- Upper side of a hip link that a servo swings about a vertical shaft. The part lies level and passes the servo's torque to the link.
- Datum: shaft axis, x outward along the leg, mm.
- One-armed nylon horn on the shaft, pointing along x: arm 1.5 thick and tapering from 5.5 across at the shaft, hub 7 across, tip 4 across centred at x = 8.5. An M2 screw enters the shaft from above.
- Upright web below, 3 thick, centred at x = 13.5: tabs 3 x 3, 3 high, at y ±8, and a captive M3 nut at y = 0.
- Two upright side walls, y 17 to 20 on each side, with one such tab each at x = 13.5.
- Torque 0.157 N m at stall, plus 5 N sideways at the shaft.
- Dry rooms. Six a year.

The horn should drive the link by its shape and not by friction. It lies in a pocket 1.5 mm deep with 0.1 mm of play, cut in the underside of a 3 mm MDF plate. That depth calls for routing. At stall the tip presses with 0.157 / 0.0085 = 18 N, about 3 MPa on 4 x 1.5 mm. A 2.2 mm hole passes the shaft's screw.

The torque leaves through two mortises for the web's tabs. Being 16 mm apart, they carry about 10 N each from the torque alone. The 5 N at the shaft has a lever of 13.5 mm to them and adds 0.068 N m, which makes it about 14 N each. A countersunk M3 hole between them clamps the plate to the web, with 1 mm of board left between it and the lead-in of the horn's pocket.

The outline is a bell: 9 mm radius round the shaft, and 40 mm wide at the web to cover both side walls. Open notches in the side edges take the walls' tabs, so the corners interlock without more screws. Mortise corners have cutter reliefs for the square tabs.

CAD program (CadQuery, mm):

```python
"""Hip top cheek, drawn upside down: its upper face lies on z = 0, and the horn's pocket is cut from z = 3."""

import math
import cadquery as cq

SHEET = 3
PLAY = 0.2  # of a tab in its mortise
HORN_PLAY = 0.1  # of a horn in its pocket
TAB = 3
LEAD_IN = 0.3
CORNER_R = 0.6  # inside corners and their reliefs, for a 1 mm router cutter
M3_HOLE = 3.2
M2_HOLE = 2.2
HEAD_D = 5.6
HORN_HUB_D = 7
HORN_ROOT_D = 5.5
HORN_TIP_D = 4
HORN_T = 1.5
HIP_HORN_L = 8.5
SPACER_H = 22
SEAT = 1  # the servo's case is let so far into the plate under it
PLATE_IN = SEAT + SPACER_H  # from the bottom of the servo's case to the plate over it
HORN_GAP = 4
HIP_FLANGE_T = 2
FORK_OUT = PLATE_IN + SHEET + HORN_GAP + SHEET
COXA = 27
LOBE_R = 9
HIP_W = FORK_OUT - SEAT + SHEET + HIP_FLANGE_T + SHEET
WEB_AT, WEB_TABS = COXA / 2, 16
RELIEF = CORNER_R / math.sqrt(2)


def mortise(x, y, length=TAB + PLAY, width=SHEET + PLAY):
    """A square hole with a cutter relief in each corner."""
    at = cq.Workplane("XY", origin=(x, y, 0))
    reliefs = (
        cq.Workplane("XY", origin=(x, y, 0))
        .rarray(length - 2 * RELIEF, width - 2 * RELIEF, 2, 2)
        .circle(CORNER_R)
        .extrude(SHEET)
    )
    return at.rect(length, width).extrude(SHEET).union(reliefs)


def taper(root_r, length, tip_r):
    """Two circles along x and the tangents between them."""
    lean = math.asin((root_r - tip_r) / length)
    root_x, root_y = root_r * math.sin(lean), root_r * math.cos(lean)
    tip_x, tip_y = length + tip_r * math.sin(lean), tip_r * math.cos(lean)
    return (
        cq.Workplane("XY", origin=(0, 0, SHEET - HORN_T))
        .moveTo(root_x, -root_y)
        .threePointArc((-root_r, 0), (root_x, root_y))
        .lineTo(tip_x, tip_y)
        .threePointArc((length + tip_r, 0), (tip_x, -tip_y))
        .close()
        .extrude(HORN_T)
    )


def horn_pocket(length, play=0):
    hub = (
        cq.Workplane("XY", origin=(0, 0, SHEET - HORN_T))
        .circle((HORN_HUB_D + play) / 2)
        .extrude(HORN_T)
    )
    return hub.union(taper((HORN_ROOT_D + play) / 2, length, (HORN_TIP_D + play) / 2))


def cheek():
    """The bell that all four cheeks share. They interlock at the corners: a finger on the upright ones, a notch in the level ones."""
    half, back = HIP_W / 2, COXA - LOBE_R
    mid = LOBE_R / math.sqrt(2)
    bell = (
        cq.Workplane("XY")
        .moveTo(0, -LOBE_R)
        .threePointArc((-LOBE_R, 0), (0, LOBE_R))
        .threePointArc((mid, 2 * LOBE_R - mid), (LOBE_R, 2 * LOBE_R))
        .lineTo(LOBE_R, half)
        .lineTo(back, half)
        .lineTo(back, -half)
        .lineTo(LOBE_R, -half)
        .lineTo(LOBE_R, -2 * LOBE_R)
        .threePointArc((mid, mid - 2 * LOBE_R), (0, -LOBE_R))
        .close()
        .extrude(SHEET)
    )
    for side in (1, -1):
        bell = bell.cut(mortise(WEB_AT, side * half, width=2 * SHEET))
        bell = bell.cut(mortise(WEB_AT, side * WEB_TABS / 2))
    return bell


screw_at = WEB_AT
horn_length = HIP_HORN_L

plate = cheek().cut(horn_pocket(horn_length, HORN_PLAY))

# The edges of the horn's pocket in the face at z = 3, the plate's underside in use.
plate = plate.edges(
    cq.selectors.BoxSelector(
        (-HORN_HUB_D / 2 - PLAY, -HORN_HUB_D / 2 - PLAY, SHEET - 0.1),
        (horn_length + HORN_TIP_D / 2 + PLAY, HORN_HUB_D / 2 + PLAY, SHEET + 0.1),
    )
).chamfer(LEAD_IN)

plate = plate.faces(">Z").workplane(origin=(0, 0, 0)).hole(M2_HOLE)
plate = plate.faces("<Z").workplane(origin=(screw_at, 0, 0)).cskHole(M3_HOLE, HEAD_D, 90)

result = plate
```
